A servo motor slides on the outside of a 12 mm plate to tension a belt. Its four M5 screws pass through slots in that plate, and inside a closed housing something has to take their threads and move with the motor.

Datum: motor axis at its nominal height, y up.
- Screws: on a Ø70 circle at 45° to the axes, reaching 4.8 mm past the plate's inner face, each tightened to 6 N m.
- Motor travel: 1.5 mm up, 4 mm down.
- The motor comes out with its pulley, whose flange is Ø43.
- Two fixed shoulder screws at x ±30.5, y 0 keep the piece from falling: shoulder Ø5, 6 mm long, head Ø9.
- Housing cavity: 72 mm wide at the motor axis.
- Dry indoor air with belt dust; 500 a year.

Four loose nuts would each have to be held while the motor is shifted, so one plate carries all four threads.

At 6 N m an M5 pulls about 6 kN. Over 4.8 mm of thread, with three quarters of the cylinder as metal, that is 6,000 / 57 = 105 MPa of shear. Mild steel S235 takes it at 5 mm thickness. The outline is flat, so it is laser cut, then drilled and tapped in a jig and zinc plated.

The plate is 61 mm square. A Ø46 opening lets the Ø43 pulley flange through with 1.5 mm all round, and the lower side is left open, 39 mm wide.

The shoulder screws run in notches 5.4 mm wide in the two flanks. The notches allow the same 5.5 mm as the motor, so the opening stays in line with the pulley at both ends. The shoulders are 1 mm longer than the plate is thick, so it slides freely until the motor screws draw it tight.

The model, in CadQuery:

```python
"""Motor nut plate."""

import math
import cadquery as cq


def circle_of(d, angles):
    return [(d / 2 * math.cos(math.radians(a)), d / 2 * math.sin(math.radians(a))) for a in angles]


def moved(points, dx=0, dy=0):
    return [(x + dx, y + dy) for x, y in points]


SLOT_DOWN, SLOT_UP = 4, 1.5  # the motor's travel for fitting and tensioning the belt
NUT_PLATE_W, NUT_PLATE_T, NUT_PLATE_GAP, NUT_PLATE_R, NUT_PLATE_LEG = 61, 5, 46, 5.5, 11
KEEPERS = [(-NUT_PLATE_W / 2, 0), (NUT_PLATE_W / 2, 0)]  # two shoulder screws keep the nut plate on, and let it slide with the motor
KEEPER_NOTCH = 5.4
MOTOR_HOLES = circle_of(70, (45, 135, 225, 315))


plate = (
    cq.Workplane("XY")
    .rect(NUT_PLATE_W, NUT_PLATE_W)
    .extrude(NUT_PLATE_T)
    .edges("|Z")
    .fillet(NUT_PLATE_R)
    .faces(">Z")
    .workplane(origin=(0, 0, 0))
    .hole(NUT_PLATE_GAP)
    .moveTo(0, -NUT_PLATE_W / 2)
    .rect(NUT_PLATE_W - 2 * NUT_PLATE_LEG, NUT_PLATE_W)
    .cutThruAll()
    .pushPoints(moved(KEEPERS, 0, (SLOT_DOWN - SLOT_UP) / 2))  # the same travel as the motor's, so that its pulley passes at either end
    .slot2D(SLOT_DOWN + SLOT_UP + KEEPER_NOTCH, KEEPER_NOTCH, 90)
    .cutThruAll()
    .pushPoints(MOTOR_HOLES)
    .hole(5)
)

result = plate
```
